Each of a small quadcopter's four motor pods stands on one of these and glows through it. That makes 800,000 a year.

Take the floor as z = 0, in millimetres. The pod's underside is a flat ring at z = 5, 8.6 across outside. A 5.6 hole goes up through its 2 mm floor into a well 6.5 across, which is free up to z = 11. The hole's mouth is bevelled, from 6.3 across at z = 5 to 5.7 at z = 5.4. The foot has to stay in that hole through crashes, yet go in by hand from below.

It also holds a 3 mm lamp that shines downward: 5.2 long, with a flange 3.8 across and 1 thick at its upper end. The lamp's legs and leads leave upward into the pod. The lamp goes in before the foot is fitted.

Landing or being pressed down on one corner puts 15 N on a single foot. Floors must not be scratched.

Clear TPU answers three needs at once: it passes the light, is soft on floors, and lets a barb squeeze through a hole.

The foot is a round moulding, 8.4 mm across under the pod and 7.4 at the sole, with a 0.7 mm round at the floor. Its shoulder bears on the pod's ring, so the 15 N does not pass through the barb. Over about 24 mm² that is 0.6 MPa.

The stem fills the 5.6 mm hole. Above the pod's floor it swells to 6.3 mm, which hooks 0.35 mm over the edge all round. The barb sits higher than the lamp's flange, over a hollow, so it can fold inward on the way in.

The lamp's pocket is 2.8 mm across and grips the 3 mm lamp without glue. Under it, 1.2 mm of sole remains. In the mould, two jaws form the stem and open first, so the barb is not torn.

The part in CadQuery (millimetres):

```python
"""Foot."""

import cadquery as cq

WALL = 1.2
POD_Z = 5
POD_FLOOR_Z = 7
POD_HOLE_R = 2.8
FOOT_TOP_R, FOOT_SOLE_R, FOOT_ROUND = 4.2, 3.7, 0.7
FOOT_BARB, FOOT_GRIP, FOOT_STEM_Z, FOOT_LAMP_Z = 0.35, 0.1, 8.4, 6.6
LAMP_D = 3
LAMP_FLANGE_D = 3.8
LAMP_FLANGE = 1


def foot_pocket():
    seat_z = FOOT_LAMP_Z - LAMP_FLANGE
    return [(LAMP_FLANGE_D / 2 + 0.15, FOOT_STEM_Z), (LAMP_FLANGE_D / 2 + 0.05, seat_z), (LAMP_D / 2 - FOOT_GRIP, seat_z), (LAMP_D / 2 - FOOT_GRIP, 2.2), (0.7, WALL), (0, WALL)]


def make_foot():
    stem_r = POD_HOLE_R - 0.02
    section = [(0, 0), (FOOT_SOLE_R, 0), (FOOT_TOP_R, POD_Z), (stem_r, POD_Z), (stem_r, POD_FLOOR_Z), (POD_HOLE_R + FOOT_BARB, POD_FLOOR_Z + 0.1),
               (POD_HOLE_R + FOOT_BARB, POD_FLOOR_Z + 0.4), (stem_r - 0.1, FOOT_STEM_Z), *foot_pocket()]
    return (
        cq.Workplane("XZ")
        .polyline(section)
        .close()
        .revolve(360, (0, 0), (0, 1))
        .faces("<Z")
        .edges()
        .fillet(FOOT_ROUND)
    )


result = make_foot()
```
